Inside an underwater vehicle's dry hull, a long equipment tray slides in from one end and needs a support part-way along that keeps it off the wall in any attitude; it carries about 25 N. The hull's narrowest bore is 157 mm, with steps and seal bores on the way in that must not be scratched or caught. From the hull's axis, the tray's underside is 32.8 mm down, the plate is 122 mm wide and 4.8 mm thick, and two 3.9 mm screw holes lie 40 mm to either side; air strips along its edges leave a gap for the foot from 8 to 24 mm behind those holes. Wires pass above the tray, cooling air returns below it, and 2 are needed a year.

"Any attitude" means that the tray may lean on any side of the hull, so the foot is a full ring. It is 156 mm across, 1 mm under the narrowest bore, and 16 mm long to fill the gap between the air strips. Both edges taper by 3 mm in radius over 6 mm, which leads it past steps in either direction.

The ring's bore is 144 mm. The tray's lower corners lie 69 mm from the axis, so they clear it by about 3 mm, and the wires have the whole space above.

A bar only 6 mm high runs under the tray and leaves roughly 2,600 mm2 below it for returning air. Two lugs, 14 mm square, reach forward from the ring to the screw holes and take self-tapping screws in 2.8 mm pilots.

Ring, bar and lugs print as one piece in PA12 powder without supports or tooling. Nylon is also soft enough to slide over the aluminium seal bores.

The model, in build123d:

```python
"""Tray foot. A full ring that holds the tray off the hull in any attitude; its tapers lead it through the hull, and the return air passes under its bar."""

from build123d import *

TAPPING_PILOT = 2.8
END_BORE = 157
TRAY_T = 4.76
TRAY_DROP = 28
FOOT_D, FOOT_BORE, FOOT_T, FOOT_TAPER = END_BORE - 1, 144, 16, (3, 6)
FOOT_PITCH, FOOT_LUG, FOOT_BAR, FOOT_RING_AT = 80, 14, 6, 8


def pair(pitch, at=0):
    return [(-pitch / 2, at), (pitch / 2, at)]


def half_section(outside, inside=None):
    """The face to revolve about z; without an inside the piece is solid."""
    inside = inside or [(0, outside[0][1]), (0, outside[-1][1])]
    with BuildSketch(Plane.XZ) as section:
        with BuildLine():
            Polyline(*[(d / 2, z) for d, z in (*outside, *reversed(inside))], close=True)
        make_face()
    return section.sketch


FOOT_TOP = -TRAY_DROP - TRAY_T

front, (drop, run) = FOOT_RING_AT, FOOT_TAPER
rim = [(FOOT_D - 2 * drop, front), (FOOT_D, front + run), (FOOT_D, front + FOOT_T - run), (FOOT_D - 2 * drop, front + FOOT_T)]
with BuildPart() as foot:
    with BuildSketch(Plane.XY.offset(front)):
        Circle(FOOT_BORE / 2 + 1)
        with Locations((0, FOOT_TOP)):
            Rectangle(FOOT_D, FOOT_BAR, align=(Align.CENTER, Align.MAX), mode=Mode.INTERSECT)
    extrude(amount=FOOT_T)
    revolve(half_section(rim, [(FOOT_BORE, front), (FOOT_BORE, front + FOOT_T)]), Axis.Z)
    with Locations(*[(x, FOOT_TOP, -front) for x, _ in pair(FOOT_PITCH)]):
        Box(FOOT_LUG, FOOT_LUG, 2 * front + FOOT_T, align=(Align.CENTER, Align.MAX, Align.MIN))
    with Locations(*[Pos(x, FOOT_TOP, 0) * Rot(-90, 0, 0) for x, _ in pair(FOOT_PITCH)]):
        Hole(TAPPING_PILOT / 2, FOOT_LUG)

result = foot.part
```
